The last reduction of a wheel drive needs an internal gear that turns the wheel at one sixth of its pinion's speed. The pinion has 13 teeth of module 2, 20° pressure angle and +0.35 profile shift. Its axis lies 65 mm from the wheel's, and its teeth span 1 to 25.5 mm from the hub's mounting face.

That face lies at the bottom of a 188 mm bore, with ten M5 threads and four holes for 6 mm spring pins on a 175 mm circle. Both sets are evenly spaced, the threads from 18° and the pin holes from 9°. The fixed hub carrier, a disc of 170 mm diameter, comes to 26 mm from the face, and the rubber seal round it starts at 27 mm. Torque at the wheel is 202 N m rated and 405 N m at peak, at 97 rpm, in an oil bath. We build 400 wheels a year, one gear in each.

Six times 13 gives 78 teeth, and the same +0.35 shift keeps the 65 mm centre distance. At a pitch radius of 78 mm the rated tooth force is 202 / 0.078 = 2.6 kN, and twice that at peak. Over 24 mm of contact the small pinion sets the flank pressure near 900 MPa before load factors. That calls for case-hardened 16MnCr5.

I turn the blank from a seamless ring, 188.3 mm outside and 25 long, and cut the teeth right through on a gear shaper. At 400 a year a broach of this size wouldn't pay. The quench can distort such a ring, so it is held in a press and the pilot is ground to 187.96 mm afterwards. The pin holes are drilled, not reamed, because spring pins give to what still moves.

The ten screw heads are sunk 5.5 mm, since the fixed carrier is only 1 mm away and the seal 2 mm. Between their counterbores and the tooth roots about 1.5 mm is left, the thinnest place in the part.

The model, in build123d:

```python
"""Ring gear. The face that bears on the hub is z = 0, and the ring runs from there to z = -25."""

import math
from collections import namedtuple
from build123d import *

Round = namedtuple("Round", "start outside inside edge bore_edge", defaults=((), 0.5, None))
Gear = namedtuple("Gear", "module teeth shift backlash start end")
Holes = namedtuple("Holes", "name kind size places depth through pitch edge", defaults=(False, None, 0))
PITCH = {3: 0.5, 4: 0.7, 5: 0.8, 6: 1, 8: 1.25, 10: 1.5}
CLEARANCE = {3: 3.4, 4: 4.5, 5: 5.5, 6: 6.6, 8: 9}
COUNTERBORE = {4: (7.5, 6), 5: (9.5, 5.5), 6: (11, 6.2), 8: (14, 8.5)}  # diameter, depth
SUNK_HEAD = 2.24  # ISO 10642 head over the screw's size
PRESSURE_ANGLE = 20
DRILL_POINT = 140
SLIP = 0.04  # comes off a spigot or a shaft that is pushed in by hand
EDGE_BREAK = 0.4  # also the lead-in for a spring pin


def polar(radius, angle):
    return radius * math.cos(math.radians(angle)), radius * math.sin(math.radians(angle))


def circle_of(radius, count, first=0):
    return [polar(radius, first + 360 * k / count) for k in range(count)]


def from_above(points, z):
    return [Pos(x, y, z) for x, y in points]


def from_below(points, z):
    return [Pos(x, y, z) * Rot(180, 0, 0) for x, y in points]


GROOVE_W = 3


def tip(gear):
    return gear.module * (gear.teeth + 2 + 2 * gear.shift)


INTERNAL_TEETH, INTERNAL_TIP = Gear(2, 78, 0.35, -0.1, -25, 0), 154
RING_GEAR_D = 188
HUB_SCREWS, HUB_PINS, HUB_PIN_D = circle_of(87.5, 10, 18), circle_of(87.5, 4, 9), 6
RING_GEAR = Round(INTERNAL_TEETH.start, [(RING_GEAR_D - SLIP, INTERNAL_TEETH.end)], [(INTERNAL_TIP, INTERNAL_TEETH.end)], 0.4)
RING_GEAR_HOLES = Holes("screw holes", "counterbored", 5, from_below(HUB_SCREWS, RING_GEAR.start), INTERNAL_TEETH.end - RING_GEAR.start, True)
RING_GEAR_PINS = Holes("pin holes", "drilled", HUB_PIN_D, from_above(HUB_PINS, INTERNAL_TEETH.end), INTERNAL_TEETH.end - RING_GEAR.start, True, edge=EDGE_BREAK)


def corners(body):
    """The half section of a stepped round body as (radius, z), with its outer edges chamfered."""
    def side(steps):
        starts = [body.start, *(z for _, z in steps)]
        return [(d / 2, z) for (d, end), start in zip(steps, starts) for z in (start, end)]

    outside = side(body.outside)
    loop = outside + side(body.inside or [(0, body.outside[-1][1])])[::-1]
    points = []
    for a, b, c in zip(loop[-1:] + loop, loop, loop[1:] + loop[:1]):
        before, after = math.dist(a, b), math.dist(b, c)
        size = min(body.edge if b in outside else body.bore_edge or body.edge, 0.45 * before, 0.45 * after)
        if b[0] and size >= 0.2 and (b[0] - a[0]) * (c[1] - b[1]) > (b[1] - a[1]) * (c[0] - b[0]):
            points += [tuple(q + (p - q) * size / length for p, q in zip(other, b)) for other, length in ((a, before), (c, after))]
        elif before:
            points.append(b)
    return points


def half_section(points):
    """A sketch to revolve about z, from a Round or from (radius, z) points."""
    with BuildSketch(Plane.XZ) as sketch:
        with BuildLine():
            Polyline(*(corners(points) if isinstance(points, Round) else points), close=True)
        make_face()
    return sketch.sketch


def flank(gear, inner, outer, count=5):
    """(radius, half the tooth's angle) along an involute flank."""
    alpha = math.radians(PRESSURE_ANGLE)
    pitch_r = gear.module * gear.teeth / 2
    base = pitch_r * math.cos(alpha)
    half = (gear.module * (math.pi / 2 + 2 * gear.shift * math.tan(alpha)) - gear.backlash) / (2 * pitch_r) + math.tan(alpha) - alpha
    first, last = (math.sqrt(max(r * r / base ** 2 - 1, 0)) for r in (inner, outer))
    rolls = [first + (last - first) * k / (count - 1) for k in range(count)]
    return [(base * math.hypot(1, roll), math.degrees(half - roll + math.atan(roll))) for roll in rolls]


def broach_outline(gear, bore, outside):
    """The outline that is cut out for internal teeth, all gaps at once: a gap of the piece lies on +x."""
    line = flank(gear, bore / 2 - 0.1, outside / 2, 3)
    tooth = [(r, -a) for r, a in line] + line[::-1]
    return [polar(r, a + 360 * k / gear.teeth) for k in range(gear.teeth) for r, a in tooth]


INTERNAL_BROACH = broach_outline(INTERNAL_TEETH, INTERNAL_TIP, tip(INTERNAL_TEETH) + 0.5 * INTERNAL_TEETH.module)


def core_size(holes):
    """Diameter and depth of the drill that goes before a tap or a reamer."""
    if holes.kind == "tapped":
        pitch = holes.pitch or PITCH[holes.size]
        return round(holes.size - pitch + 0.001, 1), holes.depth + 2 * pitch
    return holes.size - 0.2, holes.depth + 1


def bores(*sets):
    """The solids that sets of holes take out of a piece."""
    solids = []
    for holes in sets:
        r, bottom = (CLEARANCE[holes.size] if holes.kind in ("clear", "counterbored", "countersunk") else holes.size) / 2, -holes.depth - 0.5 * holes.through
        mouth = [(r, 0)]
        if holes.kind == "counterbored":
            head_d, head_h = COUNTERBORE[holes.size]
            mouth = [(head_d / 2, 0), (head_d / 2, -head_h), (r, -head_h)]
        elif holes.kind == "countersunk":
            head_r = SUNK_HEAD * holes.size / 2
            mouth = [(head_r, 0), (r, r - head_r)]
        elif holes.kind in ("seat", "reamed"):
            mouth = [(r + 0.3, 0), (r, -0.3)]
        if holes.edge:
            mouth[:1] = [(mouth[0][0] + holes.edge, 0), (mouth[0][0], -holes.edge)]
        floor = [(r, bottom), (0, bottom)]
        if holes.kind in ("tapped", "reamed") and not holes.through:
            core, deep = core_size(holes)
            floor = [(r, bottom), (core / 2, bottom), (core / 2, -deep), (0, -deep - core / 2 / math.tan(math.radians(DRILL_POINT / 2)))]
        inner = r - GROOVE_W if holes.kind == "groove" else 0
        with BuildPart() as tool:
            revolve(half_section([(inner, 0.5), (mouth[0][0], 0.5), *mouth, *floor[:-1], (inner, floor[-1][1])]), Axis.Z)
        solids += [place * tool.part for place in holes.places]
    return solids


def turned(body, *holes):
    """A piece that is turned and then drilled."""
    with BuildPart() as piece:
        revolve(half_section(body), Axis.Z)
        for one in holes:
            add(bores(one), mode=Mode.SUBTRACT)
    return piece.part


def broached(body, outline, *holes):
    with BuildPart() as piece:
        add(turned(body, *holes))
        with BuildSketch(Plane.XY.offset(body.start)):
            Polygon(*outline, align=None)
        extrude(amount=body.outside[-1][1] - body.start, mode=Mode.SUBTRACT)
    return piece.part


result = broached(RING_GEAR, INTERNAL_BROACH, RING_GEAR_HOLES, RING_GEAR_PINS)
```
